A toothed belt, 6 mm wide, pulls the bed carriage of a 3D printer. This part joins the two. Heights are from the carriage's underside, sideways distances from the belt's centre plane.

- The carriage is a 2 mm plate with two 3.4 mm holes, 16 mm apart along the travel and 27.3 mm to the side.
- The belt's two ends loop round two M3 screws, 12.6 mm apart along the travel and 29.6 mm down.
- A sleeve of 9.3 mm and a nut of 2.4 mm sit on each screw between this part and the belt's edge, and are clamped against this part.
- The belt pulls with up to 44 N along the travel, either way. The ends shouldn't give by more than 0.1 mm.
- Room: 35 mm ahead and behind, 45 mm down.

20,000 are needed a year.

The belt runs well below the carriage and off to one side, so an angle of sheet is enough: one leg under the carriage, one hanging down beside the belt. It is stamped from 2 mm steel DC01, bent once and powder coated.

The hanging leg's face lies 14.7 mm from the belt's centre, which the sleeves, nuts and half the belt fill. Since the belt pulls beside the leg, it twists it: 44 N x 15.7 mm over 28 mm of free length. At 30 mm wide and 2 mm thick the belt's ends give about 0.05 mm. Sheet of 1.5 mm would give 0.11 mm, too much.

All four holes are tapped M3 in collars drawn out of the sheet, for 3.3 mm of thread. The carriage's screws then go in from above, and the belt's screws from the belt's side, with no loose nuts behind the sheet.

CAD program (OpenSCAD, mm):

```openscad
// Belt anchor. x runs along the travel and z up; the carriage's underside lies at z = 55, the belt's centre plane at y = -7.3.

$fn = 96;

THICK = 2;
COLLAR_H = 1.3;  // a tapped M3 hole in sheet is drawn out so far
BELT_OFF = 12.3;
POST_PITCH = 12.6;
POST_OFF = 2.4;
Y_ROD_Z = 44;
Y_FACE = 5;
Y_BELT_Z = 23;
Y_BELT_Y = Y_FACE - BELT_OFF;
BLOCK_H = 22;
CARRIAGE_Z = Y_ROD_Z + BLOCK_H / 2;
ANCHOR_Y = Y_BELT_Y + 14.7;
ANCHOR_HOLES = [[-8, 20], [8, 20]];
SIDES = [-1, 1];

WIDTH = 30;
FLANGE_END = 27;
CORNER_R = 3;
BEND_R = THICK;  // inside radius
TAP_D = 3;
eps = 0.01;

post_z = Y_BELT_Z + POST_OFF;
plate_end = post_z - 7;

function arc(centre, r, from, to, steps = 24) =
    [for (i = [0 : steps])
        let (a = from + (to - from) * i / steps)
        centre + r * [cos(a), sin(a)]];

// The section of the bent sheet, in (y, z).
module section() {
    r = BEND_R + THICK;
    bend = [ANCHOR_Y + r, CARRIAGE_Z - r];
    polygon(concat(
        [[FLANGE_END, CARRIAGE_Z]],
        arc(bend, r, 90, 180),
        [[ANCHOR_Y, plate_end], [ANCHOR_Y + THICK, plate_end]],
        arc(bend, BEND_R, 180, 90),
        [[FLANGE_END, CARRIAGE_Z - THICK]]
    ));
}

// A strip of the sheet's width that rises from a rounded end at y = 0.
module blank(length) {
    hull() {
        for (i = SIDES)
            translate([i * (WIDTH / 2 - CORNER_R), CORNER_R])
                circle(CORNER_R);
        translate([-WIDTH / 2, CORNER_R])
            square([WIDTH, length - CORNER_R]);
    }
}

module sheet() {
    intersection() {
        rotate([90, 0, 90])
            linear_extrude(WIDTH + 2, center = true)
                section();
        // rounded end of the flange
        translate([0, FLANGE_END, 0])
            mirror([0, 1, 0])
                linear_extrude(CARRIAGE_Z + 1)
                    blank(FLANGE_END);
        // rounded end of the plate
        translate([0, FLANGE_END + 1, plate_end])
            rotate([90, 0, 0])
                linear_extrude(FLANGE_END + 1)
                    blank(CARRIAGE_Z - plate_end + 1);
    }
}

// Places children at each tapped hole, with z into the sheet from its outer face.
module at_holes() {
    for (p = ANCHOR_HOLES)
        translate([p[0], p[1], CARRIAGE_Z])
            rotate([180, 0, 0])
                children();
    for (i = SIDES)
        translate([i * POST_PITCH / 2, ANCHOR_Y, post_z])
            rotate([-90, 0, 0])
                children();
}

difference() {
    union() {
        sheet();
        // collars
        at_holes()
            translate([0, 0, THICK / 2])
                cylinder(d = TAP_D + THICK, h = THICK / 2 + COLLAR_H);
    }
    at_holes()
        translate([0, 0, -eps])
            cylinder(d = TAP_D, h = THICK + COLLAR_H + 2 * eps);
}
```
